At the tail of a drone, the plastic canopy has to be tied down to the deck, and the separate rear cover has to be fastened by a thumb screw. One bracket should do both; there are two on each aircraft, so 240 a year.

Datum: an M4 thread in the deck, whose flat head is 9 mm across and 1 mm high. The canopy's tail wall is 1.1 mm thick and stands behind it, its inner face 18.9 mm away at deck level and leaning 3° toward the datum. The thumb screw, M4, enters square to that wall 73.5 mm above the deck and reaches about 7.7 mm past it. The wall ends 84 mm up. The canopy is lowered 6 mm behind its place and then pushed forward, so the bracket reaches the thread's head from behind.

The screw is undone at every battery change. In a hard landing all the shells together pull with 56 N. It is dry inside, but warm in the sun.

Loads are small, but the bracket has to follow a leaning wall, hold a thread that is used daily and sit over the deck thread's head. With 240 a year and a back that isn't square to the foot, sintered PA12 gives the shape without a tool.

The back lies along the wall at 3°, with 0.1 mm for adhesive over its whole height, so the thin canopy is held over an area and not at a point. The foot is 4 mm thick with a 4.5 mm hole for the deck screw. A 1 mm recess, open at the front, lets it slide over the thread's head.

The upright is 20 mm wide and 4 mm thick, and a bevel across its full width stiffens its corner with the foot. Near the top it thickens to 9 mm, where a 5 mm hole takes a brass M4 insert melted in; a thread in the nylon itself would wear out. The post ends 81.5 mm above the deck, below the wall's edge.

The model, in FreeCAD:

```python
"""Canopy post. The deck thread's axis is at x = 0, y = 365; the top of the deck (the upper plate) is at z = 412.5. y runs toward the tail, z up."""

import math
import FreeCAD as App
import Part
from FreeCAD import Vector

ARM_Z = 390
GLUE = 0.1
CLEAR = {3: 3.4, 4: 4.5, 5: 5.5}
PLATE_T = 1.5
FORK_H = 42
CEILING = ARM_Z + FORK_H / 2  # underside of the upper plate
DECK = CEILING + PLATE_T
RIVET_NUT_HEAD = 9
RIVET_NUT_RIM = 1
WALL = 1.1
DRAFT = 3
PLAN = [(33, -375), (104, -363), (150, -329), (175, -300), (175, 326), (90, 385)]  # facets of nose and tail
TAIL_Y = PLAN[-1][1]
POST_W = 20
POST_SCREW_Y = 365
LATCH_Z = 486


def sin(a):
    return math.sin(math.radians(a))


def cos(a):
    return math.cos(math.radians(a))


def tan(a):
    return math.tan(math.radians(a))


def block(x0, x1, y0, y1, z0, z1):
    return Part.makeBox(x1 - x0, y1 - y0, z1 - z0, Vector(x0, y0, z0))


def on_tail(x, z):
    """On the tail wall: a point and the direction out of it."""
    return Vector(x, TAIL_Y - (z - DECK) * tan(DRAFT), z), Vector(0, cos(DRAFT), sin(DRAFT))


def wall(z, depth):
    return TAIL_Y - (z - DECK) * tan(DRAFT) - (WALL + GLUE + depth) / cos(DRAFT), z


top = LATCH_Z + 8
profile = [(POST_SCREW_Y - 6, DECK), wall(DECK, 0), wall(top, 0), wall(top, 9), wall(top - 16, 9), wall(top - 22, 4), wall(DECK + 12, 4), wall(DECK + 4, 10),
           (POST_SCREW_Y - 6, DECK + 4)]
points = [Vector(-POST_W / 2, y, z) for y, z in profile]
post = Part.Face(Part.makePolygon(points + points[:1])).extrude(Vector(POST_W, 0, 0))
post = post.cut(Part.makeCylinder(CLEAR[4] / 2, 4, Vector(0, POST_SCREW_Y, DECK)))
room = RIVET_NUT_HEAD / 2 + 0.5
post = post.cut(block(-room, room, POST_SCREW_Y - 6, POST_SCREW_Y + room, DECK, DECK + RIVET_NUT_RIM))  # slides over the rivet nut's head
origin, out = on_tail(0, LATCH_Z)
post = post.cut(Part.makeCylinder(5 / 2, 12, origin - out * 12, out))  # heat-set insert M4

result = post.removeSplitter()
Part.show(result)
```
